Low on the right side of a workshop press we want a place to stow accessories on an upright peg. Design the bracket that holds the peg.

It mounts on a cross-bar between two posts. The bar is 40 mm high and has two M8 threads, 50 mm apart, on its middle line. That line is the datum, 320 mm above the floor. The posts are 116 mm apart and stand 10 mm further out than the bar's face. The M8 heads, with 16 mm washers, are tightened with a socket from the side.

The peg is 8 mm thick and 72 mm long. It stands midway between the bolts, 27 mm out from the bar, with its lower end 40 mm below the datum.

Nobody has to lift more than 15 kg, so take 147 N, placed as badly as it can be. People's legs pass close by, and accessories will scrape the surface. The room is damp. One per press, 1,500 a year.

An L-shaped bracket gives a back to bolt on and a shelf for the peg. It is laser-cut from 3 mm S355 and bent once, with an inside radius of 3 mm.

The back is 76 mm wide, which leaves 20 mm to each post. It has two 9 mm holes, 50 mm apart, for the M8 bolts. The shelf's underside is 40 mm below them, level with the end of the peg. The peg stands in an 8.2 mm hole and is welded there. Being midway between the bolts, it leaves a straight way for the socket to both heads.

The shelf reaches 45 mm out. With the whole load on its outer edge, the bend sees 147 N × 43.5 mm / (76 × 3² / 6) = 56 MPa.

The shelf stands 35 mm outside the posts, at shin height, so its outer corners are rounded to 6 mm and the piece is tumbled. It is zinc-plated after the peg is welded in, so the seam is covered too.

The part in OpenSCAD (millimetres):

```openscad
// Hook.

$fn = 96;

M8_CLEAR = 9;
BOLT_SPAN = 50;
HOOK_W = 76;
HOOK_T = 3;
HOOK_UP = 27;
HOOK_DOWN = 40;
HOOK_OUT = 45;
HOOK_CORNER = 6;
PEG_HOLE = 8.2;
PEG_X = 27;
eps = 0.01;

// Quadrant up and right of the bend, its low corner rounded about the bend's centre
module quadrant(inset, radius, over = 0) {
    centre = inset + radius;
    hull() {
        translate([centre, centre - HOOK_DOWN]) circle(radius);
        polygon([
            [inset, HOOK_UP + over],
            [HOOK_OUT + over, HOOK_UP + over],
            [HOOK_OUT + over, inset - HOOK_DOWN]
        ]);
    }
}

module bent(thickness, radius, width) {
    rotate([90, 0, 0])
        linear_extrude(width, center = true)
            difference() {
                quadrant(0, radius + thickness);
                quadrant(thickness, radius, eps);
            }
}

// Outline of a leg along x, with its two far corners rounded
module leg(start, end) {
    hull() {
        translate([start, -HOOK_W / 2]) square([1, HOOK_W]);
        for (y = [-1, 1])
            translate([end - HOOK_CORNER, y * (HOOK_W / 2 - HOOK_CORNER)])
                circle(HOOK_CORNER);
    }
}

module drill(d, depth) {
    translate([0, 0, -eps]) cylinder(d = d, h = depth + 2 * eps);
}

difference() {
    intersection() {
        bent(HOOK_T, HOOK_T, HOOK_W);
        translate([0, 0, -HOOK_DOWN - eps])
            linear_extrude(HOOK_DOWN + HOOK_UP + 2 * eps)
                leg(-eps, HOOK_OUT);
        translate([HOOK_OUT + eps, 0, 0])
            rotate([0, -90, 0])
                linear_extrude(HOOK_OUT + 2 * eps)
                    leg(-HOOK_DOWN - eps, HOOK_UP);
    }
    for (y = [-BOLT_SPAN / 2, BOLT_SPAN / 2])
        translate([0, y, 0]) rotate([0, 90, 0]) drill(M8_CLEAR, HOOK_T);
    translate([PEG_X, 0, -HOOK_DOWN]) drill(PEG_HOLE, HOOK_T);
}
```
